- One half of a split cover over the joint between a robot's elbow housing and its upper-arm tube. The other half closes against it.
- Datum: the point where the housing's axis and the tube's axis cross at right angles. The split plane holds both axes.
- Housing: a painted barrel, 132 mm in diameter. From 20 mm to one side of the datum it narrows gently, to 128 mm at 80 mm.
- Under the cover: a 118 mm stub, then a flange rim, also 118 mm, from 82 to 90 mm out.
- The rim has two M3 threads for this half, 86 mm out, on opposite sides. They run parallel to the housing's axis, 6.5 mm from the split plane.
- Beyond the rim: a 92 mm tube, and round it twelve M6 cap screw heads, which stand 6 mm high on the rim's outer face on a 105 mm circle.
- Load: knocks and hands only. In full view, 0 to 40 °C.
- Needed: 500 a year.

This is a skin, so it is moulded in PC-ABS, which takes knocks and comes out of the mould in its final white. The wall is 2.5 mm, measured square to the tube's axis. Where the skin slopes in to the mouth it is only about 1.4 mm thick, which PC-ABS still fills.

The shape flows from a full section at the barrel to a round mouth about 113 mm out, with about 2 mm of air round the tube. It stays 0.8 mm off the barrel and 0.1 mm off the split plane, so casting tolerances cannot make it bind.

The mould opens square to the split plane, which leaves the half without undercuts. The two screw holes lie across that direction, so they are drilled and countersunk afterwards and the mould needs no slides.

Around each screw a pad 7.8 mm wide reaches down to the flange's rim. Without it the screw would pull the skin across a gap of about 3 mm. The pad runs on sideways until it dies into the curved wall.

A solid pad and the skin together would be over 5 mm thick, twice the wall, and would leave a sink mark in full view. So a slot about 4.8 mm wide takes out the pad's middle up to the wall, all along the pad. That leaves a rib about 1.5 mm thick on each side of the screw, and the screw's head, 6.7 mm wide, reaches over both.

The part in CadQuery (millimetres):

```python
"""Elbow collar left. x runs out along the tube and z along the housing's axis; the brief's datum is at z = 80."""

import math
import cadquery as cq

GAP = 0.4  # each side of a joint's seam
SCREW_D = 3
SCREW_HOLE = 3.4
SUNK_HEAD = 2.24  # ISO 10642 head, in diameters
COVER_WALL = 2.5
SEAM_GAP = 0.8
R, NECK, BELLY, BRANCH, REACH, SEAM = 66, 64, 60, 80, 82, 120
ROWS = ((21, 62, 61, 3), (27, 68, 66, 3), (60, 68, 66, 2.4), (90, 64, 64, 2), (97, 63, 63, 2), (109, 55, 55, 2), (113, 50, 50, 2))
FLANGE_D = 118
FLANGE_T = 8
COLLAR_SCREW_Y = 6.5
COLLAR_PAD_W = 7.8
COLLAR_RIB_T = 1.5  # the elbow's pads are cored to two ribs, one on each side of the screw, or they would sink too


def even(rows, count, lead):
    """Rows at even steps of their first numbers, on curves that never overshoot the given ones."""
    steps = [math.dist(a[:lead], b[:lead]) for a, b in zip(rows, rows[1:])]
    rates = [[(v - u) / h for u, v in zip(a, b)] for a, b, h in zip(rows, rows[1:], steps)]
    slopes = [rates[0], *([2 * p * q / (p + q) if p * q > 0 else 0 for p, q in zip(a, b)] for a, b in zip(rates, rates[1:])), rates[-1]]
    out = []
    for i in range(count):
        s, k = i * sum(steps) / (count - 1), 0
        while k < len(steps) - 1 and s > steps[k]:
            s, k = s - steps[k], k + 1
        t, h = s / steps[k], steps[k]
        out.append([(1 + 2 * t) * (1 - t) ** 2 * a + t * (1 - t) ** 2 * h * p + t * t * (3 - 2 * t) * b + t * t * (t - 1) * h * q
                    for a, b, p, q in zip(rows[k], rows[k + 1], slopes[k], slopes[k + 1])])
    return out


def oval(x, a, b, n, count=24):
    """A closed section at x, a along y and b along z; n is 2 for an ellipse and more for a fuller shape."""
    points = []
    for k in range(count):
        c, s = math.cos(2 * math.pi * k / count), math.sin(2 * math.pi * k / count)
        size = (abs(c / b) ** n + abs(s / a) ** n) ** (-1 / n)
        points.append(cq.Vector(x, size * s, BRANCH - size * c))
    return cq.Wire.assembleEdges([cq.Edge.makeSpline(points, periodic=True, parameters=list(range(count + 1)))])


def saddle(wall=0):
    """The body of the collar, or with wall the room in it."""
    first, last = ROWS[0][0], ROWS[-1][0]
    sections = [oval(x + wall * (last - x) / (last - first), a - wall, b - wall, n) for x, a, b, n in even(ROWS, 26, 3)]
    return cq.Workplane(obj=cq.Solid.makeLoft(sections))


def barrel(grow=0):
    """The housing's barrel, which swells from its neck."""
    top = SEAM + R
    return (
        cq.Workplane("XZ")
        .moveTo(0, GAP)
        .lineTo(0, top)
        .lineTo(R + grow, top)
        .lineTo(R + grow, BELLY)
        .tangentArcPoint((NECK + grow, GAP), relative=False)
        .close()
        .revolve(360, (0, 0, 0), (0, 1, 0))
    )


def collar_room():
    """The room in a collar, less the pads that bear on the tube flange's rim, each cored to two ribs"""
    half, rim = COLLAR_RIB_T / 2, FLANGE_D / 2
    sections = [
        cq.Wire.makePolygon([cq.Vector(-w, y, r), cq.Vector(w, y, r), cq.Vector(w, y, 80), cq.Vector(-w, y, 80)], close=True)
        for y, w, r in ((0, half - 0.1, rim + 0.1), (9, half, rim), (50, half + 0.4, rim - 0.6))
    ]
    rib = cq.Workplane(obj=cq.Solid.makeLoft(sections, True))
    room = saddle(COVER_WALL)
    for side in (1, -1):
        x = REACH + FLANGE_T / 2 + side * (COLLAR_PAD_W / 2 - half)
        for part in (rib, rib.mirror("XY")):
            room = room.cut(part.translate((x, 0, BRANCH)))
    return room


# One half of the collar, short of the loft's end
end = ROWS[-1][0] - 0.3
half_space = cq.Workplane("XY").box(end, 100, 200, centered=(False, False, True)).translate((0, 0.1, BRANCH))
half = saddle().intersect(half_space).cut(collar_room()).cut(barrel(SEAM_GAP))

# Countersunk screw holes, above and below the tube
hole_r, head_r = SCREW_HOLE / 2, SUNK_HEAD * SCREW_D / 2 + 0.4
top = 1.2
depth = ROWS[3][2] - FLANGE_D / 2 + 1
screw = (
    cq.Workplane("XZ")
    .polyline([(0, top), (head_r + top, top), (hole_r, hole_r - head_r), (hole_r, -depth), (0, -depth)])
    .close()
    .revolve(360, (0, 0, 0), (0, 1, 0))
    .translate((REACH + FLANGE_T / 2, COLLAR_SCREW_Y, ROWS[3][2] + 0.4))
)
for cutter in (screw, screw.mirror("XY")):
    half = half.cut(cutter.translate((0, 0, BRANCH)))

result = half
```
